In a lifting suit's shoulder, two bent cheeks, one inside the other, lead from a fore-and-aft pin behind the wearer to the pin on which the arm swings. They twist under load. Design what joins them at the corner, top and bottom.

The datum is where the two pins' axes cross, with x outward and y to the rear. The cheeks are stainless, 3 mm thick and 32 mm high, with an inside bend radius of 4 mm. Between them is a gap from x = 49.5 to 56.5 mm along the side, and from y = 90.7 to 125.3 mm across the back.

A spacer fills the side gap up to y = 72. Inside the back gap, a block with a soft pad on top swings about the fore-and-aft pin; its furthest corner is 37.4 mm from the axis.

The loaded arm weighs 200 N and hangs at y = 0. Eight a year.

The load hangs 108 mm ahead of the back leg's middle and twists it with 200 N × 108 mm = 21.6 N m. Two separate 3 mm plates would see about 112 MPa in shear, close to yield for 304. Closed to a box by a plate along each edge, the same leg sees about 3 MPa; between box and pin the cheeks bend at about 40 MPa. So I weld in two flat gussets per shoulder, flush with the cheeks' edges.

Each is a laser-cut L of 3 mm stainless 304, which TIG-welds without trouble. The outline fills the gap: 4 mm radius at the outer corner, 7 mm in the hollow.

Along the side the gusset starts at y = 76, 4 mm past the spacer. Across the back it starts at x = 36. The gussets lie at least 13 mm from the cheeks' mid-height, where the pad's corner reaches only 35.1 mm, so it passes with 0.9 mm to spare.

The part in build123d (millimetres):

```python
"""Shoulder gusset."""

import math
from functools import cache
from build123d import *

TURN_Y = 108
SPREAD_X = 222                     # fore-and-aft shoulder pin
ARM_X = 275                        # middle of the arm bars
FORK_PLAY = 0.6                                               # end play in the shoulder's forks
ARM_FLANGE = (26, 1)
ARM_END_PLAY = 0.08
FLANGE_T = 1
SECTOR_T = 5
CHEEK_T = 3
BEAM_H = 32
FORK_T = 3
BLOCK_H = BEAM_H + 2 * FLANGE_T + FORK_PLAY
SHOULDER_GRIP, SWING_GAP = BLOCK_H + 2 * FORK_T, SECTOR_T + 2 * ARM_FLANGE[1] + ARM_END_PLAY
GUSSET_FROM = (36, 76)
ANGLE_BEND = 4


def polar(r, angle, x=0, y=0):
    return x + r * math.cos(math.radians(angle)), y + r * math.sin(math.radians(angle))


def belt(*wheels):
    """The outline of a belt laid anticlockwise round circles (x, y, r); r is 0 at a corner and negative in a hollow."""
    pairs = list(zip(wheels, wheels[1:] + wheels[:1]))
    normals = [math.degrees(math.atan2(b[1] - a[1], b[0] - a[0]) - math.acos((a[2] - b[2]) / math.dist(a[:2], b[:2]))) for a, b in pairs]
    with BuildSketch() as face:
        with BuildLine():
            for k, (a, b) in enumerate(pairs):
                Line(polar(a[2], normals[k], *a[:2]), polar(b[2], normals[k], *b[:2]))
                if a[2]:
                    wrap = (normals[k] - normals[k - 1]) % 360 - 360 * (a[2] < 0)
                    ThreePointArc(*[polar(a[2], normals[k - 1] + wrap * part, *a[:2]) for part in (0, 0.5, 1)])
        make_face()
    return face.sketch


@cache
def make_shoulder_gusset():
    """Two are TIG-welded between the cheeks and close their corner to a box, which the load on the forearm can't twist.
    X and Y run from the pins' crossing; z = 0 is the middle of the plate, which sits 14.5 mm above or below that crossing."""
    x0, x1 = (ARM_X - SPREAD_X + side * SWING_GAP / 2 for side in (-1, 1))
    y0, y1 = (TURN_Y + side * (SHOULDER_GRIP / 2 - CHEEK_T) for side in (-1, 1))
    (x, y), heel = GUSSET_FROM, ANGLE_BEND + CHEEK_T
    with BuildPart() as gusset:
        extrude(belt((x0, y, 0), (x1, y, 0), (x1 - ANGLE_BEND, y1 - ANGLE_BEND, ANGLE_BEND), (x, y1, 0), (x, y0, 0), (x0 - heel, y0 - heel, -heel)), amount=CHEEK_T / 2, both=True)
    return gusset.part


result = make_shoulder_gusset()
```
